This panel fronts a 10 kg rack unit and carries its controls. Sizes are in mm, as (x from centreline, z from lower edge).

- Rack: IEC 60297, 3U, M6 screws 465.1×120.65 apart.
- Mains switch: snaps into 22×28.5 at (−182, 68).
- Window pane: 142.4×49.4×3 at (−61, 78).
- Keys 15×10: x 66, z 103/86/69/52; x 169 and 189, z 97/79/61.
- Keys 18×18: (119, 103), (119, 78). Keys 16×15: (99, 54), (139, 54).
- Handles and side walls: M4 at x ±210, z 34.25/98.25; 98 N pull.
- Behind: display, 176×54 pattern round the pane's centre; control board, x 48/119/190 at z 38/120 and x 89/149 at z 79; case floor, x 0/±160, z 14.

One film covers the face, unbroken over the keys, and flexes 0.25 at each. The key switches are 7 high, on a board 4 behind the panel. No fixings may show through the film. We need 300 a year.

The film needs a flat, uninterrupted face, so the display, control board and floor hang on studs welded to the back. No screw holes lie under the film.

I laser-cut the panel from 3 mm aluminium 5052-H32. At 300 a year, this many openings don't pay for a die. The thickness follows from the switches: 3 mm of panel plus 4 mm behind it equals their 7 mm, so their tips end level with the face. The 3 mm pane also sits flush in its 143 × 50 mm opening.

Each key opening is 2 mm wider and 4 mm taller than its key. That leaves a free margin of film to flex. The narrowest webs between openings are 3 mm, one sheet thickness.

The handles hide their own 4.5 mm screw holes. The outline, rack holes, window and key openings are broken by 0.2 mm for hands and film. A conversion coat keeps the joint to the walls conductive.

The part in FreeCAD (millimetres):

```python
"""Front panel. The origin is the centre of the back face: y is the brief's z less 66.25, and z points out of the front."""

import FreeCAD as App
import Part
from FreeCAD import Vector

M4_CLEAR = 4.5
PANEL_W, PANEL_H, PANEL_T, PANEL_R = 482.6, 132.5, 3, 1
RACK_PITCH, RACK_HOLE = (465.1, 120.65), 6.6
PANE = (143, 50)
HANDLE_X = 210
HANDLE_PITCH = 64
ROCKER_X = -182
ROCKER_Z = 68
ROCKER_CUT = (22, 28.5)
LCD_X = -61
LCD_Z = 78
KEY_SIZE = {"Small key": (15, 10), "Arrow key": (18, 18), "Output key": (16, 15)}
KEYS = {"Small key": [(66, 103 - 17 * k) for k in range(4)] + [(x, 97 - 18 * k) for k in range(3) for x in (169, 189)],
        "Arrow key": [(119, 103), (119, 78)],
        "Output key": [(99, 54), (139, 54)]}
KEY_R = 1
KEY_MARGIN = (1, 2)
EDGE_BREAK = 0.2  # brushed onto the cut edges that a hand meets


def grid(pitch):
    return [(i * pitch[0] / 2, j * pitch[1] / 2) for i in (-1, 1) for j in (-1, 1)]


def plate(w, h, x=0, y=0):
    """A block as thick as the panel, centred on x, y."""
    return Part.makeBox(w, h, PANEL_T, Vector(x - w / 2, y - h / 2, 0))


def rounded_plate(w, h, r, x=0, y=0):
    block = plate(w, h, x, y)
    corners = [e for e in block.Edges if e.BoundBox.ZLength > PANEL_T / 2]
    return block.makeFillet(r, corners)


def holes(spots, d):
    return [Part.makeCylinder(d / 2, PANEL_T, Vector(x, y, 0)) for x, y in spots]


brushed = True

openings = holes(grid(RACK_PITCH), RACK_HOLE)
openings.append(rounded_plate(*PANE, PANEL_R, LCD_X, LCD_Z - PANEL_H / 2))
for name, (w, h) in KEY_SIZE.items():
    for x, z in KEYS[name]:
        openings.append(rounded_plate(w + 2 * KEY_MARGIN[0], h + 2 * KEY_MARGIN[1], 2 * KEY_R, x, z - PANEL_H / 2))
panel = rounded_plate(PANEL_W, PANEL_H, PANEL_R).cut(openings)
if brushed:
    rims = [e for e in panel.Edges if e.BoundBox.ZLength < PANEL_T / 2]
    panel = panel.makeChamfer(EDGE_BREAK, rims)

rocker = plate(*ROCKER_CUT, ROCKER_X, ROCKER_Z - PANEL_H / 2)
handle_screws = holes(grid((2 * HANDLE_X, HANDLE_PITCH)), M4_CLEAR)
panel = panel.cut([rocker] + handle_screws)

result = panel
Part.show(result)
```
